This part roofs the robot's round base and keeps spilled soup off the electronics. It is visible, and 300 a year are needed. Positions (x forward, y left) are from the robot's axis, heights from the floor, in mm.

- Below: a skirt with its top at 163, carrying a 5 × 5 foam strip of inner radius 230.5.
- Fixing: four M5 standoffs at (±106, ±100), tops at 180.
- Passing through, lowered from above: four 19 mm hexagon posts at (±80, ±100).
- Passing through, already standing: a 28 mm mast at (−20, 108) and a 76 mm scanner at (164, 0), whose window starts at 188. Stay below that.
- Service opening: 354 × 144, centred at (−7, 0). Its flat cover laps it by 15 on 1 mm foam, with M4 screws at (±105, ±82).

At this volume and nearly half a metre across, vacuum forming suits best: one tool, 3 mm ABS, then routing, drilling and gloss paint.

The underside rests on the standoffs at 180 mm, which puts the top at 183. From radius 208 mm it slopes down, so spills run off the rim. The flared wall presses on the foam's outer corner and ends 0.5 mm above the skirt.

Each opening that something passes through has a 4 mm upstand, up to 187 mm and just under the scanner's window. Their flanks slope at 45 degrees, so the sheet draws over them and releases. The service opening has a raised seat of the same height, drilled for rivet nuts, and runs into the scanner's hole.

Holes are 25 mm for the posts, 1.5 mm clear of their corners, so that they can be lowered blind; 34 mm for the mast; 80 mm for the scanner.

The model, in FreeCAD:

```python
"""Lid."""

import FreeCAD as App
import Part
from FreeCAD import Vector
from math import atan, atan2, cos, pi, radians, sin, tan

CLEAR = {3: 3.4, 4: 4.5, 5: 5.5, 6: 6.6, 8: 9}
RIVET_NUT = (6, 7, 10)
SHELL = 3
SKIRT_TOP = 163
LID_R, LID_KNEE, LID_FLAT_R, LID_TOP, LID_GAP = 239, (233, 175), 208, 183, 0.5
UPSTAND = 4
UPSTAND_LAND = 3.5
LID_WAY_X, LID_WAY, COVER_LAP, COVER_SCREW = -7, (354, 144, 30), 15, (105, 82)  # opening over boards, driver and scanner
POST_X = 80
POST_Y = 100
POST_CLEAR = 25
SCANNER_CLEAR = 80
SUPPORT_X = 106
SUPPORT_Y = 100
MAST = (-20, 108)
MAST_CLEAR = 34
SCANNER_X = 164


def corners(x, y, about=(0, 0)):
    return [(about[0] + i * x, about[1] + j * y) for i, j in ((1, 1), (-1, 1), (-1, -1), (1, -1))]


POSTS = corners(POST_X, POST_Y)
SUPPORTS = corners(SUPPORT_X, SUPPORT_Y)
LID_OPENINGS = {POST_CLEAR: POSTS, MAST_CLEAR: [MAST], SCANNER_CLEAR: [(SCANNER_X, 0)]}
COVER_SCREWS = corners(*COVER_SCREW)


def holes(points, d):
    """Round holes through the top of the lid."""
    return [Part.makeCylinder(d / 2, 4 * SHELL, Vector(x, y, LID_TOP - 2 * SHELL)) for x, y in points]


def lid_way(z, grow=0):
    """Outline of the opening at height z."""
    r = LID_WAY[2] + grow
    centres = corners(LID_WAY[0] / 2 + grow - r, LID_WAY[1] / 2 + grow - r, (LID_WAY_X, 0))
    arcs = [
        Part.makeCircle(r, Vector(x, y, z), Vector(0, 0, 1), 90 * i, 90 * (i + 1))
        for i, (x, y) in enumerate(centres)
    ]
    edges = []
    for i, arc in enumerate(arcs):
        following = arcs[(i + 1) % 4]
        start = arc.valueAt(arc.LastParameter)
        end = following.valueAt(following.FirstParameter)
        edges += [arc, Part.makeLine(start, end)]
    return Part.Wire(edges)


def bend(corner, r, a, b, inset):
    """Rounded corner of the section between faces whose normals rise at a and b."""
    def out(angle):
        return Vector(cos(angle), 0, sin(angle))

    mid = (a + b) / 2
    centre = Vector(corner[0], 0, corner[1]) - out(mid) * (r / cos((b - a) / 2))
    start, middle, end = [centre + out(angle) * (r - inset) for angle in (a, mid, b)]
    return start, Part.Arc(start, middle, end).toShape(), end


def lid_body(inset=0, low=SKIRT_TOP + LID_GAP):
    flare = (LID_R - LID_KNEE[0]) / (LID_KNEE[1] - SKIRT_TOP)
    skirt = atan(flare)
    slope = atan2(LID_KNEE[0] - LID_FLAT_R, LID_TOP - LID_KNEE[1])
    hem = Vector(LID_KNEE[0] + (LID_KNEE[1] - low) * flare - inset / cos(skirt), 0, low)
    knee_start, knee, knee_end = bend(LID_KNEE, 14, skirt, slope, inset)
    flat_start, flat, flat_end = bend((LID_FLAT_R, LID_TOP), 25, slope, pi / 2, inset)
    bottom = Vector(0, 0, low)
    top = Vector(0, 0, LID_TOP - inset)
    section = Part.Wire([
        Part.makeLine(bottom, hem),
        Part.makeLine(hem, knee_start),
        knee,
        Part.makeLine(knee_end, flat_start),
        flat,
        Part.makeLine(flat_end, top),
        Part.makeLine(top, bottom),
    ])
    body = Part.Face(section).revolve(Vector(0, 0, 0), Vector(0, 0, 1), 360)

    base = LID_TOP - UPSTAND - inset
    raised = []
    for d, points in LID_OPENINGS.items():  # upstands with 45 degree flanks
        crest = d / 2 + UPSTAND_LAND - inset * tan(radians(22.5))
        for x, y in points:
            raised.append(Part.makeCone(crest + 2 * UPSTAND, crest, 2 * UPSTAND, Vector(x, y, base)))
    # the cover's seat
    grow = COVER_LAP + 1 + 2 * UPSTAND - inset * tan(radians(22.5))
    seat = [lid_way(base, grow), lid_way(base + 2 * UPSTAND, grow - 2 * UPSTAND)]
    raised.append(Part.makeLoft(seat, True, True))
    return body.multiFuse(raised).removeSplitter()


lid = lid_body().cut(lid_body(SHELL, SKIRT_TOP - 1))

openings = []
for d, points in LID_OPENINGS.items():
    openings += holes(points, d)
openings.append(Part.Face(lid_way(LID_TOP - 2 * SHELL)).extrude(Vector(0, 0, 4 * SHELL)))
openings += holes(SUPPORTS, CLEAR[5])
openings += holes(COVER_SCREWS, RIVET_NUT[0])
lid = lid.cut(openings).removeSplitter()

result = lid
Part.show(result)
```
